- One of two pivots on which a robot's tilting wrist housing turns. A drive shaft runs through it.
- Datum: wrist centre; distances run outward along the pivot axis.
- Housing's bearing, 30 × 42 × 7: from 28 to 35 mm. It is preloaded outward against this part.
- Lip seal on a 32 mm track: from 36 to 40 mm.
- Fixed fork: 42 mm bore from 41 to 53 mm, then a 75 mm room with four M4 threads on a 55 mm circle.
- Drive shaft: 21 mm, with a bearing 35 mm across and 10 mm wide, from 47.5 to 57.5 mm. A retainer plate at 58 mm holds it through a 0.5 mm shim, with two M4 screws 48 mm apart.
- A bevel pinion comes within 25 mm of the pivot axis, beside the fork's room floor.
- Radial load: about 1.7 kN in hard stops.
- 1,500 a year, running in oil.

Two bearings and a seal meet in this one piece, so their seats have to run true to each other. It is turned from 42CrMo4, and the seats and the seal's track are ground.

Outside, the steps follow the order of fitting: 30 mm for the housing's bearing, 32 for the seal, 42 for the fork. The step from 30 to 32 mm is the shoulder that takes the preload. A 0.5 mm chamfer on it could miss the bearing: it would leave a flat face only up to 31 mm, and the corner of the bearing's ring, up to 0.6 mm, can reach 31.2 mm. So the edge has a polished rounding of 0.2 mm, which takes the face to 31.6 mm and still lets the seal's lip slide on, as the part enters from the seal's back, down the slope of the lip. Inside, a 22 mm bore clears the shaft by 0.5 mm, and a 35 mm seat takes the shaft's bearing.

Under the housing's bearing the wall is 4 mm. With 1.7 kN about 10 mm from the fork, it sees 17 N m / 1,880 mm³ = 9 MPa, so strength isn't critical.

A 66 mm flange, 5 mm thick, carries the screws. One side is milled flat at 23 mm from the axis, which leaves 2 mm to the bevel pinion.

The model, in build123d:

```python
"""Far trunnion."""

import math
from collections import namedtuple
from build123d import *

LEAD_IN = 0.5
SHIM = 0.5  # nominal; shims are picked in steps of 0.02
PITCH = {3: 0.5, 4: 0.7, 5: 0.8, 6: 1, 8: 1.25, 10: 1.5, 12: 1.75, 16: 2}  # ISO 261, coarse
CLEAR = {3: 3.4, 4: 4.5, 5: 5.5, 6: 6.6, 8: 9, 10: 11, 12: 13.5, 16: 18}  # ISO 273, medium; M16 has 0.5 more
CUT = Mode.SUBTRACT


def polar(radius, angle, centre=(0, 0)):
    return centre[0] + radius * math.cos(math.radians(angle)), centre[1] + radius * math.sin(math.radians(angle))


def ring(pcd, count, start=0, centre=(0, 0)):
    return [polar(pcd / 2, start + 360 * k / count, centre) for k in range(count)]


def grid(first, second):
    return [(a, b) for a in first for b in second]


def oblong(a0, a1, b0, b1, r):
    """The corner circles of a rounded rectangle."""
    return [(a1 - r, b0 + r, r), (a1 - r, b1 - r, r), (a0 + r, b1 - r, r), (a0 + r, b0 + r, r)]


def swung(places, angle, centre=(0, 0)):
    """Spots or circles turned about the origin, then moved to a centre."""
    c, s = polar(1, angle)
    return [(centre[0] + a * c - b * s, centre[1] + a * s + b * c, *rest) for a, b, *rest in places]


def point(side, spot, level):
    """A spot is (y, z) across X, (x, z) across Y and (x, y) across Z; the level lies along that axis. An angle is the side +X, turned about Z; a rotation is +Z, turned by it."""
    a, b = spot
    if isinstance(side, Location):
        return (side * Pos(a, b, level)).position
    if not isinstance(side, str):
        return Vector(*swung([(level, a)], side)[0], b)
    return Vector({"X": (level, a, b), "Y": (a, level, b), "Z": (a, b, level)}[side[-1]])


def way(side):
    return point(side, (0, 0), -1 if side in ("-X", "-Y", "-Z") else 1)


def rising(side):
    """The way in which a side's levels grow."""
    return point(side, (0, 0), 1)


def plane(side, spot=(0, 0), level=0):
    return Plane(point(side, spot, level), point(side, (1, 0), 0), way(side))


def on(side, spot=(0, 0), level=0):
    """The place of a piece whose Z points to that side."""
    return plane(side, spot, level).location


def arcs(circles):
    """Start, middle and end of each arc of a taut band round circles (a, b, r), counter-clockwise; a negative radius is a hollow."""
    normals = []
    for (a, b, r), (c, d, s) in zip(circles, circles[1:] + circles[:1]):
        normals.append(math.degrees(math.atan2(d - b, c - a) - math.acos((r - s) / math.hypot(c - a, d - b))))
    found = []
    for (a, b, r), start, end in zip(circles, normals[-1:] + normals, normals):
        turn = (end - start) % 360 if r > 0 else -((start - end) % 360)
        found.append([polar(r, start + turn * part, (a, b)) for part in (0, 0.5, 1)])
    return found


def band(axis, circles, level):
    """The face inside that band, across an axis."""
    if len(circles) == 1:
        return Face(Wire.make_circle(circles[0][2], plane(axis, circles[0][:2], level)))
    corners = [[point(axis, p, level) for p in arc] for arc in arcs(circles)]
    edges = []
    for arc, following in zip(corners, corners[1:] + corners[:1]):
        if (arc[0] - arc[2]).length > 1e-6:
            edges.append(Edge.make_three_point_arc(*arc))
        edges.append(Edge.make_line(arc[2], following[0]))
    return Face(Wire(edges))


def pad(axis, circles, start, end, mode=Mode.ADD):
    extrude(band(axis, circles, start), end - start, dir=rising(axis), mode=mode)


def spun(axis, profile, spot=(0, 0), mode=Mode.ADD):
    """A revolve of a closed profile of (radius, level) or (radius, level, fillet)."""
    wire = Wire.make_polygon([point(axis, (spot[0] + p[0], spot[1]), p[1]) for p in profile])
    section = Face(wire)
    for r, level, *radius in profile:
        if radius:
            corner = section.vertices().sort_by_distance(point(axis, (spot[0] + r, spot[1]), level))[0]
            section = section.fillet_2d(radius[0], [corner])
    revolve(section, Axis(point(axis, spot, 0), way(axis)), mode=mode)


Cut = namedtuple("Cut", "kind name where d top floor cored pitch", defaults=[0])


def faced(name, circles, top, floor, rim=0):
    """An open face; with a rim, there is metal only so far in from the outline."""
    return Cut("face", name, circles, 0, top, floor, rim)


def drilled(name, spots, d, top, floor):
    return Cut("drill", name, spots, d, top, floor, 0)


def tapped(name, spots, d, top, floor, pitch=None):
    return Cut("tap", name, spots, d, top, floor, 0, pitch or PITCH[d])


def pilot_hole(cut):
    """Diameter and full depth of the drilled hole under a cut."""
    depth = abs(cut.top - cut.floor)
    if cut.kind == "tap":
        return round(cut.d - cut.pitch, 1), depth + 3 * cut.pitch
    return round(cut.d, 1) - 0.15 if cut.kind == "ream" else cut.d, depth


def hole_tool(cut):
    """What a round cut takes away, from z = 0 downward."""
    r, depth = cut.d / 2, abs(cut.top - cut.floor)
    wall = [(r + LEAD_IN, 0), (r, -LEAD_IN), (r, -depth)] if cut.kind == "seat" else [(r, 0), (r, -depth)]
    tip = -depth
    if cut.kind in ("drill", "tap", "ream"):
        core, deep = pilot_hole(cut)
        wall += [(core / 2, -depth), (core / 2, -deep)] if deep > depth else []
        tip = -deep - core / 2 * math.tan(math.radians(20))
    return Solid.revolve(Face(Wire.make_polygon([(x, 0, z) for x, z in [(0, 0), *wall, (0, tip)]])), 360, Axis.Z)


def machine(cuts):
    """Takes the cuts of each side from the piece that is being built."""
    for side, listed in cuts.items():
        for cut in listed:
            if cut.kind in ("face", "pocket"):
                pad(side, cut.where, cut.top, cut.floor, CUT)
            elif cut.kind == "spigot":
                lead = math.copysign(LEAD_IN, cut.floor - cut.top)
                spun(side, [(cut.d / 2 - LEAD_IN, cut.top), (cut.d / 2, cut.top + lead), (cut.d / 2, cut.floor), (cut.cored / 2, cut.floor), (cut.cored / 2, cut.top)], mode=CUT)
            elif cut.kind == "chamfer":
                start, end = (point(side, spot, cut.top) for spot in cut.where)
                corners = [Plane(start, way(side), end - start).from_local_coords(p) for p in ring(2 * abs(cut.top - cut.floor), 4)]
                add(Solid.extrude(Face(Wire.make_polygon(corners)), end - start), mode=CUT)
            else:
                tool = hole_tool(cut)
                add([on(side, spot, cut.top) * tool for spot in cut.where], mode=CUT, clean=False)


def contour(steps, sign=1):
    """The (radius, z) corners of steps [z, d, z, d, ... z] with a lead-in on each edge; sign -1 for a bore."""
    levels, sizes, found = steps[::2], steps[1::2], []
    for k, d in enumerate(sizes):
        for end, inward in ((levels[k], 1), (levels[k + 1], -1)):
            beyond = sizes[:k] if inward > 0 else sizes[k + 1:]
            proud = d and all(size and sign * (d - size) > 2.5 * LEAD_IN for size in beyond)
            found += [(d / 2 - sign * LEAD_IN, end), (d / 2, end + inward * LEAD_IN)][::inward] if proud else [(d / 2, end)]
    return found


def stepped(outside, inside=None):
    """A turned shape along Z."""
    spun("Z", contour(outside) + contour(inside or [outside[0], 0, outside[-1]], -1)[::-1])


def turned(outside, inside=None, cuts=None):
    with BuildPart() as piece:
        stepped(outside, inside)
        machine(cuts or {})
    return piece.part


FORK_FAR = -41
FAR_BEARING_Y = -35
FAR_SEAL_D = 32
SHOULDER_EDGE = 0.2  # polished; the bearing's corner can reach 0.6 up the shoulder, and the seal's lip slides on over this edge
FAR_FLOOR = 53
FAR_END = 58
CROSS_SEAT = FAR_END - SHIM - 10
RETAINER_SPOTS, FAR_SPOTS = grid((0,), (-24, 24)), ring(55, 4, 45)
FAR_TRUNNION_STEPS = [27.5, 29.99, -FAR_BEARING_Y, FAR_SEAL_D, -FORK_FAR, 41.99, FAR_FLOOR, 66, FAR_END], [27.5, 22, CROSS_SEAT - 2, 30, CROSS_SEAT, 35, FAR_END]
FAR_TRUNNION_CUTS = {"+Z": [faced("flat for the pinion", oblong(-46, -23, -36, 36, 10), FAR_END, FAR_FLOOR - 0.5), drilled("screw holes", FAR_SPOTS, CLEAR[4], FAR_END, FAR_FLOOR - 1),
                            tapped("retainer screws", RETAINER_SPOTS, 4, FAR_END, FAR_FLOOR - 2)]}

with BuildPart() as trunnion:
    add(turned(*FAR_TRUNNION_STEPS, FAR_TRUNNION_CUTS))
    # Fills up the lead-in at the bearing's shoulder and rounds the edge instead
    r, level = FAR_SEAL_D / 2, -FAR_BEARING_Y
    spun("Z", [(r - 2, level), (r, level, SHOULDER_EDGE), (r, level + 1), (r - 2, level + 1)])

result = trunnion.part
```
